- Fixed body of a cycloidal robot-joint reducer; it holds the ring pins and joins the unit to the arm. Heights are from its lower face, angles from one ring pin.
- Ring pins: 26, diameter 3.49 to 3.51, on a 72 mm circle, from 3.5 to 15.3 mm. Each is pushed outward with up to 700 N.
- Discs inside sweep 72.9 mm.
- Below: adapter spigot 76.99 x 3.4 mm; five M4 screws on a 95 mm circle at 15° + 72°.
- Above, at 18 mm: bearing ring, 85 mm across, spigot 70.99 x 2.6 mm; twelve M2.5 screws on an 80 mm circle at 15° + 30°.
- Fixed link: bore 86 mm; ten M4 screws from below on the 95 mm circle at 33° + 36°, or five from above at 51° + 72°.
- The upper joint must seal against water jets. Grease inside.
- The shop can't grind profiles. 1,200 a year; at most 115 mm across.

The pins need 26 accurate round seats on one axis with both spigots. I turn the housing from 42CrMo4 tube and drill and ream the pin grooves in full metal, where the reamer is guided all round. Boring to 73.2 mm then opens them and clears the discs by 0.15 mm a side. The 71 and 77 mm seats are bored in that same clamping.

The grooves are 3.51 mm, so the largest pins fit. They are 1.15 mm deep, less than half a pin, and the discs keep the pins in. The upper seat keeps 2 mm of plain land to centre the bearing ring.

An 8 mm flange, 104 mm across, takes ten 4.5 mm holes and ten M4 threads alternately. Five threads hold the adapter; the other five can take the link's screws from above. Above it stands an 86 x 4 mm pilot. The top face has a groove 0.75 mm deep for an O-ring of 1 mm cord. The steel is blackened.

The model, in FreeCAD:

```python
"""Housing."""

import FreeCAD as App
import Part
from FreeCAD import Vector
from math import cos, hypot, radians, sin, tan

OUTER_D, HEIGHT = 104, 45.5
EDGE = 0.3
LEAD_IN = 0.5
BLEND = 0.2
O_RING_CORD = 1
O_RING_W = 1.6
O_RING_DEPTH = 0.75
UPPER_O_RING = 73
LOBES = 25  # and so the ratio
RING_PINS = LOBES + 1
PIN_CIRCLE, RING_PIN_D, RING_PIN_L = 72, 3.5, 11.8
THROW = 1.1  # of each eccentric
GROOVE_D = RING_PIN_D + 0.01  # takes the largest class of pin
GROOVE_CIRCLE = PIN_CIRCLE + RING_PIN_D - GROOVE_D  # a pin of the middle class lies on the groove's floor
DISC_D = PIN_CIRCLE - RING_PIN_D + 2 * THROW  # over the lobes
PIN_BORE, RUN_OUT_D, RUN_OUT_W = DISC_D + 2 * THROW + 0.3, PIN_CIRCLE + RING_PIN_D + 0.3, 0.9
DISC_T, SPACER_T = 5.1, 0.3
GEAR_GAP = 2 * DISC_T + SPACER_T + 0.1  # between the two carrier plates
ECCENTRIC_L = 5.9
NECK_W = 0.6
CRANK_L = 2 * ECCENTRIC_L + NECK_W
BEARING_W = 7
WASHER_T = SPACER_T
ADAPTER_H = 11.5
SPIGOT_D = 77
FLANGE_T, PILOT_D, PILOT_H, BODY_D, HOUSING_H = 8, 86, 4, 85, 18
MOUNT_HOLES, MOUNT_CIRCLE, MOUNT_CLEAR, MOUNT_SCREW, MOUNT_SINK_ANGLE = 10, 95, 4.5, 4, 118
PATTERN_ANGLE = 15  # of the first cap screw and the first tapped flange hole
CAP_SCREWS = 12
CAP_CIRCLE = 80
CAP_SCREW = 2.5
CAP_THREAD_DEPTH, CAP_DRILL_DEPTH = 6, 7.5
RING_SPIGOT_D, RING_SPIGOT_L = 71, 2.6
RECESS_DEPTH = 10.5
BEARING_Z = HEIGHT - RECESS_DEPTH - BEARING_W  # front
GEAR_Z = BEARING_Z - WASHER_T - CRANK_L / 2  # middle of the cycloid stage
OUTPUT_Z = GEAR_Z + GEAR_GAP / 2
PIN_Z = OUTPUT_Z - RING_PIN_L
PIN_LEDGE = HOUSING_H - RING_SPIGOT_L + EDGE  # in the housing; above it 2 mm of plain land centre the bearing ring
GROOVES = (PIN_Z - ADAPTER_H, PIN_LEDGE - RUN_OUT_W)  # from, to in the housing
TAP_DRILL = {2.5: 2.05, 3: 2.5, 4: 3.3, 5: 4.2}
DRILL_POINT = 0.18  # height of a 140 degree point, in diameters
HOUSING_SECTION = [
    (OUTER_D / 2, 0, EDGE), (OUTER_D / 2, FLANGE_T, EDGE),
    (PILOT_D / 2, FLANGE_T, BLEND), (PILOT_D / 2, FLANGE_T + PILOT_H, EDGE),
    (BODY_D / 2, FLANGE_T + PILOT_H), (BODY_D / 2, HOUSING_H, EDGE),
    (RING_SPIGOT_D / 2, HOUSING_H, EDGE), (RING_SPIGOT_D / 2, PIN_LEDGE),
    (RUN_OUT_D / 2, PIN_LEDGE), (RUN_OUT_D / 2, GROOVES[1]),
    (PIN_BORE / 2, GROOVES[1]), (PIN_BORE / 2, GROOVES[0]),
    (SPIGOT_D / 2, GROOVES[0]), (SPIGOT_D / 2, 0, LEAD_IN)]


def o_ring_groove(bore, z):
    """Corners of the groove for an O-ring of that bore, in a face at height z."""
    inside = bore / 2 - (O_RING_W - O_RING_CORD) / 4
    return [(inside + O_RING_W, z - O_RING_DEPTH), (inside + O_RING_W, z), (inside, z), (inside, z - O_RING_DEPTH)]


def chamfered(corners):
    """The points of a closed section, with its corners' chamfers cut."""
    points = []
    for k, (r, z, *size) in enumerate(corners):
        if not any(size):
            points.append((r, z))
            continue
        for r1, z1, *_ in (corners[k - 1], corners[(k + 1) % len(corners)]):
            part = size[0] / hypot(r1 - r, z1 - z)
            points.append((r + (r1 - r) * part, z + (z1 - z) * part))
    return points


def half_section(corners):
    points = [Vector(r, 0, z) for r, z in chamfered(corners)]
    return Part.Face(Part.makePolygon(points + points[:1]))


def drilled(d, depth, core, core_depth):
    """Section of a blind hole below z = 0; it goes on at its core size to the drill's point."""
    return [(0, 0), (d / 2, 0), (d / 2, -depth), (core / 2, -depth),
            (core / 2, -core_depth), (0, -core_depth - DRILL_POINT * core)]


def countersunk(d, depth):
    """Section of a countersunk hole below z = 0."""
    sink = BLEND / tan(radians(MOUNT_SINK_ANGLE / 2))
    return [(0, 0), (d / 2 + BLEND, 0), (d / 2, -sink), (d / 2, -depth), (0, -depth)]


def turned(corners):
    return half_section(corners).revolve(Vector(0, 0, 0), Vector(0, 0, 1), 360)


def circle_of(diameter, count, angle=0):
    """Evenly spaced points on a circle."""
    return [(diameter / 2 * cos(a), diameter / 2 * sin(a)) for a in (radians(angle + k * 360 / count) for k in range(count))]


def places(points, z):
    return [Vector(x, y, z) for x, y in points]


GROOVE_AT = circle_of(GROOVE_CIRCLE, RING_PINS)
MOUNT_THREAD_AT = circle_of(MOUNT_CIRCLE, MOUNT_HOLES, PATTERN_ANGLE)
MOUNT_HOLE_AT = circle_of(MOUNT_CIRCLE, MOUNT_HOLES, PATTERN_ANGLE + 180 / MOUNT_HOLES)
CAP_SCREW_AT = circle_of(CAP_CIRCLE, CAP_SCREWS, PATTERN_ANGLE)

cap_thread = turned(drilled(CAP_SCREW, CAP_THREAD_DEPTH, core=TAP_DRILL[CAP_SCREW], core_depth=CAP_DRILL_DEPTH))
housing = turned(HOUSING_SECTION)
housing = housing.cut(turned(o_ring_groove(UPPER_O_RING, HOUSING_H)))
# grooves for the ring pins
housing = housing.cut([Part.makeCylinder(GROOVE_D / 2, GROOVES[1] + RUN_OUT_W / 2, p) for p in places(GROOVE_AT, 0)])
for points, d in ((MOUNT_HOLE_AT, MOUNT_CLEAR), (MOUNT_THREAD_AT, MOUNT_SCREW)):
    hole = turned(countersunk(d, FLANGE_T + 1))
    housing = housing.cut([hole.translated(p) for p in places(points, FLANGE_T)])
housing = housing.cut([cap_thread.translated(p) for p in places(CAP_SCREW_AT, HOUSING_H)])

result = housing.removeSplitter()
Part.show(result)
```
